The autopilot board of a small electric aircraft has to be shielded from rotor vibration, and this part carries it. It hangs from four self-adhesive gel dampers, 10 mm across, whose lower faces lie in one plane at ±22 mm across and ±20 mm along from the centre. The board is 70 × 62 × 1.6 mm, with holes for M2.5 screws at ±30 and ±26 mm, and its upper face lies 9 mm below the dampers. Board and wiring weigh under 100 g, so 3 g loads the part with 3 N at most. The bay is dry, between -20 and about 60 °C, and 100 are needed a year.

The load is tiny, so low mass and a true seat for the board decide the shape. I sinter it in PA12, which makes plate and posts in one piece without a mould.

The plate has the board's own outline, 70 × 62 mm, and is 2 mm thick. That gives all four dampers a flat face to stick to. A window of 28 × 40 mm takes out a quarter of the plate and stays 4 mm clear of the dampers.

Four posts, 8 mm across, reach 7 mm down from the plate to the board. Each takes a brass M2.5 insert in a hole 3.5 mm wide and 6.5 mm deep. An M2.5 × 6 screw goes 4.4 mm in past the board, so it doesn't touch the bottom. The posts lie concentric with the plate's 5 mm corners, which leaves a 1 mm margin round them.

The model, in CadQuery:

```python
"""Avionics tray. Hangs on four gel dampers; the autopilot is screwed under it. Drawn upside down: the board's seats lie at z = 0, the dampers' face at z = -9"""

import cadquery as cq

PILOT_BOARD = (70, 62)
PILOT_HOLES = [(x, y) for x in (-30, 30) for y in (-26, 26)]
PILOT_Z = 239
DAMPER_Z = (248, 256)


def slab(w, h, r, z0, z1):
    """A rectangle with round corners, from z0 to z1."""
    return cq.Workplane("XY", origin=(0, 0, z0)).rect(w, h).extrude(z1 - z0).edges("|Z").fillet(r)


def bosses(points, d=2.5, deep=6):
    return cq.Workplane("XY").pushPoints(points).circle((d + 5.5) / 2).extrude(-deep)


def insert_holes(points, d=2.5, deep=6.5):
    return cq.Workplane("XY").pushPoints(points).circle((d + 1) / 2).extrude(-deep)


top = PILOT_Z - DAMPER_Z[0]

result = (
    slab(*PILOT_BOARD, 5, top, top + 2)
    .union(bosses(PILOT_HOLES, deep=-top))
    .cut(slab(28, 40, 6, top - 1, 0))
    .cut(insert_holes(PILOT_HOLES))
)
```
